Two handwheels on a wall plastering machine turn M16 screws that shift its masts, and this part takes each screw's pull, up to 1.5 kN, when the masts are drawn away from the wall. It turns with the wheel on the screw's 11.8 mm journal, between a plastic bush flange 20 mm across, which ends 11 mm in front of the base rail, and the wheel's 24 mm glass-filled nylon hub, which begins at 14.2 mm. Wet mortar runs down here and should be kept off the 30 mm boss that holds the bush; up to 80 mm across is free, and 600 are needed a year.

The hub and the bush are both plastic, and under load they would wear each other, so a metal face goes between them. I choose stainless 304: it needs no coating that could rub off, and mortar water doesn't rust it.

The space is 3.2 mm long. A 3 mm disc leaves 0.2 mm of end play, so the wheel turns freely. The 12.3 mm hole clears the journal by 0.25 mm all round. On the bush flange the load spreads over π/4 × (20² − 12.3²) = 195 mm², which is 7.7 MPa at 1.5 kN.

That job alone would need a disc little wider than the hub. At 56 mm it also overhangs the boss by 13 mm all round and sheds the mortar that comes from the wheel's side. A flat disc wouldn't keep off what runs down the rail's face: the 11 mm between rail and disc would be open at the top, and mortar that falls in there would land on the boss. So a collar, 40 mm outside and 37 mm inside, reaches back 10 mm from the disc and covers the boss. It ends 1 mm short of the rail so that it doesn't rub, or 1.9 mm at the very top, where the rail's edge is rounded. Its bore clears the boss by 3.5 mm all round, which leaves room for the weld at the boss's foot. Thin slurry could still creep through the slit, so the collar is packed with about 4 cm³ of water-resistant grease before the disc goes on. Disc and collar are turned in one piece from 60 mm bar, because welding a collar on could warp the disc and use up the 0.2 mm of end play.

The part in CadQuery (millimetres):

```python
"""Thrust disc. Its face toward the bush lies on z = 0, with the base rail's face at z = -11 and the handwheel toward +z."""

import cadquery as cq

OFFSET_JOURNAL = 12
THRUST_DISC = (56, 3)
COLLAR_D, COLLAR_BORE, COLLAR_L = 40, 37, 10  # keeps mortar off the boss, and ends 1 short of the rail

disc_d, disc_t = THRUST_DISC

collar = cq.Workplane("XY").circle(COLLAR_D / 2).circle(COLLAR_BORE / 2).extrude(-COLLAR_L)

disc = (
    cq.Workplane("XY")
    .circle(disc_d / 2)
    .circle((OFFSET_JOURNAL + 0.3) / 2)
    .extrude(disc_t)
    .union(collar)
)

result = disc
```
